One nitrogen supply, 5.5 to 7 bar, has to be split into three controlled flows inside an instrument: spray gas, bottle pressure and drying gas. 500 a year.

Datum: the mounting wall, and the middle of the valve row. Left and right are as seen from the instrument's front, through the wall. From the left, the valves serve spray, bottle and drying gas.

- Three cartridge valves, M10 × 1, bodies 19 across. Each needs a 9 mm bore 17 deep from its seat, is fed at the bore's end and delivers at its side.
- Inlet fitting M8 × 1, at the right-hand end.
- Three outlet fittings M5, facing down, thread 3 long.
- Facing up: M5 pressure sensors, 12 across, on the spray and drying gas, and an M5 relief valve on the bottle gas. Threads 3.4 long.
- Wall: two M4 screws, 40 left and right, 7 above the row, reaching 6.5 into the block.
- Drying gas: 10 L/min, known from its pressure alone, which must stay below 4 bar gauge.

Separate valves and tees would mean many joints that can leak. One block, drilled and tapped from five sides, replaces them. 6061 cuts fast and holds 7 bar easily.

The block is 100 × 24 × 30 mm, with the valves on a 26 mm pitch, 7 mm apart. A 7 mm gallery, drilled 80 mm deep from the inlet, passes under all three. A 2.5 mm hole feeds each valve from it. The gallery lies 3.5 mm from the wall face, and the wall screws sit above it.

Each valve's side outlet goes down to its fitting and up to its sensor or relief valve, so pressure is read right behind the valve.

Two outlets are bored 2 mm. The drying gas leaves through a 0.6 mm jet. It runs at sonic speed, so flow follows pressure: 0.21 g/s needs about 4 bar absolute with a discharge factor of 0.8, or 3 bar gauge.

The jet is only 0.9 mm long, from the floor of its outlet's M5 core hole to the valve's bore. A 118° drill point is 1.3 mm long: it would break through and leave an opening of about 1.1 mm in place of the jet. So this core hole must be finished with a 4.2 mm end mill, flat at 6.6 mm deep, and no drill point may go deeper than that.

The model, in build123d:

```python
"""Gas block. The solid's origin is on the wall face, at the middle of the valve row: x looks right, y down, z away from the wall."""

from build123d import *

FWD = (1, 0, 0)
AFT = (-1, 0, 0)
RIGHT = (0, 1, 0)
LEFT = (0, -1, 0)
UP = (0, 0, 1)
ABOVE, BELOW = (Align.CENTER, Align.CENTER, Align.MIN), (Align.CENTER, Align.CENTER, Align.MAX)
CUT = Mode.SUBTRACT
PITCH = {2.5: 0.45, 3: 0.5, 4: 0.7, 5: 0.8, 6: 1, 8: 1.25, 10: 1, 16: 1.5, 22: 1.5, 30: 1.5}
AXIS_Y = 60


def at(point, way=UP, x_dir=None):
    """A place whose z axis looks along way."""
    return Plane(point, x_dir=x_dir or (RIGHT if way[0] else FWD), z_dir=way).location


DEPTH = 600
SHEET = 1.5
FRONT_IN, FRONT = DEPTH / 2, DEPTH / 2 + SHEET
GAS_BLOCK, GAS_BLOCK_SIZE, GAS_GALLERY = at((FRONT_IN, AXIS_Y, 400), AFT), (100, 24, 30), 7
GAS_VALVES = [GAS_BLOCK * Pos(y, 0, GAS_BLOCK_SIZE[2]) for y in (-26, 0, 26)]
GAS_OUTLETS = [v * at((0, GAS_BLOCK_SIZE[1] / 2, -13), RIGHT) for v in GAS_VALVES]
GAS_TAPS = [v * at((0, -GAS_BLOCK_SIZE[1] / 2, -13), LEFT) for v in GAS_VALVES]
OUTLET_BORES = (2, 2, 0.6)  # nebulizer, bottle, and the jet that turns the drying gas's pressure into its flow
GAS_INLET = GAS_BLOCK * at((GAS_BLOCK_SIZE[0] / 2, 0, GAS_GALLERY), FWD)
GAS_SCREWS = [at((FRONT, AXIS_Y + y, 407), FWD) for y in (-40, 40)]


def within(place, spots):
    """Spots of the product, as the piece at place sees them."""
    return Locations(*[place.inverse() * spot for spot in spots])


def holes(place, spots, d, depth=6):
    with within(place, spots):
        Cylinder(d / 2, depth, align=BELOW, mode=CUT)


def tapped(place, spots, d, screw):
    """Blind threads for screws of that length: two pitches of spare thread, two more of core hole."""
    holes(place, spots, d, screw + 2 * PITCH[d])
    holes(place, spots, d - PITCH[d], screw + 4 * PITCH[d])


with BuildPart() as p:
    Box(*GAS_BLOCK_SIZE, align=ABOVE)
    holes(GAS_BLOCK, GAS_VALVES, 10, 9)
    holes(GAS_BLOCK, GAS_VALVES, 9, 17)
    holes(GAS_BLOCK, GAS_VALVES, 2.5, GAS_BLOCK_SIZE[2] - GAS_GALLERY)
    tapped(GAS_BLOCK, GAS_OUTLETS + GAS_TAPS, 5, 3.4)
    holes(GAS_BLOCK, GAS_TAPS, 2, 10)
    for outlet, bore in zip(GAS_OUTLETS, OUTLET_BORES):
        holes(GAS_BLOCK, [outlet], bore, 10)
    holes(GAS_BLOCK, [GAS_INLET], 8, 8)
    holes(GAS_BLOCK, [GAS_INLET], 7, 80)
    tapped(GAS_BLOCK, GAS_SCREWS, 4, 8)

result = p.part
```
